The base carries a small camera gimbal on four soft dampers, outdoors, and 6,000 are needed a year. With x from the centreline, y rearward from the pitch axis and z up from the base's top face, the dampers stand at x = ±16.2, y = −13.1 and 21.7; each has a 3.2 mm neck, 1.3 mm long, over a 4.7 mm flange 1 mm thick, and the gimbal's foot (12.4 mm wide, y = 24.45 to 28.7) stands on top with M2 threads at x = ±3.6, y = 26.6, for countersunk screws with small heads, 3.7 mm to the cone's sharp edge. The moving frame swings at 22.2 mm radius about an axis at z = 16.3, between y = −10.1 and 15.8 (ahead of y = −9.6 at 19.8 mm at most, as its drums are round), and must pass down through the base, while a finger can put 20 N on one front damper.

The frame dips through the base, reaching x = ±15.0 at its top face, so the base is a U, open in the middle and at the front. Its rails run from x = 16.6 to 20.2, which leaves 1.6 mm a side.

I blank it from 2 mm 6061-T6 sheet and paint it. The rail is weakest at its rear end, 29.1 mm behind the front damper: 20 N x 29.1 mm / 2.4 mm³ = 243 MPa, under the 276 MPa yield but with little to spare. Behind that point the angled corners are much wider than the rails.

The front dampers have round-ended pads and the rear ones sit in the corners, each in a 3.2 mm hole. A 5 mm counterbore, 0.7 mm deep from below, leaves 1.3 mm for the neck and takes most of the flange. The two M2 holes are countersunk from below, so that the heads lie flush.

CAD program (build123d, mm):

```python
"""Base. Here z = 0 is its underside; the top face, the brief's datum, lies at z = 2."""

from build123d import *

BASE_T = 2
RAIL_IN, RAIL_OUT = 16.6, 20.2
PAD_R = 3.5
BAR_FRONT, BAR_REAR = 24, 29.8
BAR_IN_X, BAR_OUT_X = 6.5, 11.5  # where the angled corners meet the rear bar
CORNER_IN_Y, CORNER_OUT_Y = 16, 23.4  # and where they meet the rails
DAMPER_X, DAMPER_FRONT, DAMPER_REAR = 16.2, -13.1, 21.7
DAMPERS = [(side * DAMPER_X, y) for side in (1, -1) for y in (DAMPER_FRONT, DAMPER_REAR)]
DAMPER_HOLE, DAMPER_SEAT_D, DAMPER_SEAT_H = 3.2, 5, 0.7
M16, M2 = 1.6, 2
HEAD_D = {M16: 2.7, M2: 3.7}  # to the cone's sharp edge
CLEAR_D = {M16: 1.7, M2: 2.2}
FOOT_SCREW_X = 3.6
FOOT_SCREW_Y = 26.6


def both_sides(points):
    """An outline from its right half."""
    return [*points, *[(-x, y) for x, y in reversed(points)]]


def near(shapes, *points):
    """The vertex or edge nearest each point."""
    return [shapes.sort_by_distance(point)[0] for point in points]


def turned(profile, plane=Plane.XY):
    """A body of revolution about the plane's normal, from (radius, height) or (radius, height, fillet) corners."""
    with BuildPart(mode=Mode.PRIVATE) as body:
        with BuildSketch(Plane.XZ) as section:
            Polygon(*[corner[:2] for corner in profile], align=None)
            for corner in profile:
                if len(corner) > 2:
                    fillet(near(section.vertices(), corner[:2]), corner[2])
        revolve(axis=Axis.Z)
    return plane.location * body.part


def countersink(d, plane, depth, head_d=None):
    """The seat and clearance hole of a screw whose head lies flush in the plane."""
    head, hole = (head_d or HEAD_D[d]) / 2, CLEAR_D[d] / 2
    return turned([(0, 0), (head, 0), (hole, hole - head), (hole, -depth), (0, -depth)], plane)


def base_outline():
    with BuildSketch(mode=Mode.PRIVATE) as outline:
        nose = DAMPER_FRONT + PAD_R
        Polygon(*both_sides([(BAR_OUT_X, BAR_REAR), (RAIL_OUT, CORNER_OUT_Y), (RAIL_OUT, nose), (RAIL_IN, nose), (RAIL_IN, CORNER_IN_Y), (BAR_IN_X, BAR_FRONT)])[::-1], align=None)
        with BuildLine(mode=Mode.PRIVATE) as pad:
            inner = CenterArc((DAMPER_X, DAMPER_FRONT), PAD_R, 90, 180)
            outer = CenterArc((DAMPER_X, DAMPER_FRONT + RAIL_OUT - DAMPER_X - PAD_R), RAIL_OUT - DAMPER_X, 270, 90)
            Polyline(outer @ 1, (RAIL_OUT, nose), inner @ 0)
        right = make_face(pad.edges())
        mirror(right, Plane.YZ)
        for side in (1, -1):
            fillet(near(outline.vertices(), (side * RAIL_OUT, CORNER_OUT_Y), (side * BAR_OUT_X, BAR_REAR)), 4)
            fillet(near(outline.vertices(), (side * RAIL_IN, CORNER_IN_Y), (side * BAR_IN_X, BAR_FRONT)), 1.5)
            fillet(near(outline.vertices(), (side * RAIL_IN, nose)), 0.35)
    return outline.sketch


with BuildPart() as base:
    extrude(base_outline(), BASE_T, dir=(0, 0, 1))
    with BuildSketch():
        with Locations(*DAMPERS):
            Circle(DAMPER_HOLE / 2)
    extrude(amount=BASE_T, mode=Mode.SUBTRACT)
    with BuildSketch():
        with Locations(*DAMPERS):
            Circle(DAMPER_SEAT_D / 2)
    extrude(amount=DAMPER_SEAT_H, mode=Mode.SUBTRACT)
    for side in (1, -1):
        add(countersink(M2, Plane((side * FOOT_SCREW_X, FOOT_SCREW_Y, 0), z_dir=(0, 0, -1)), BASE_T), mode=Mode.SUBTRACT)

result = base.part
```
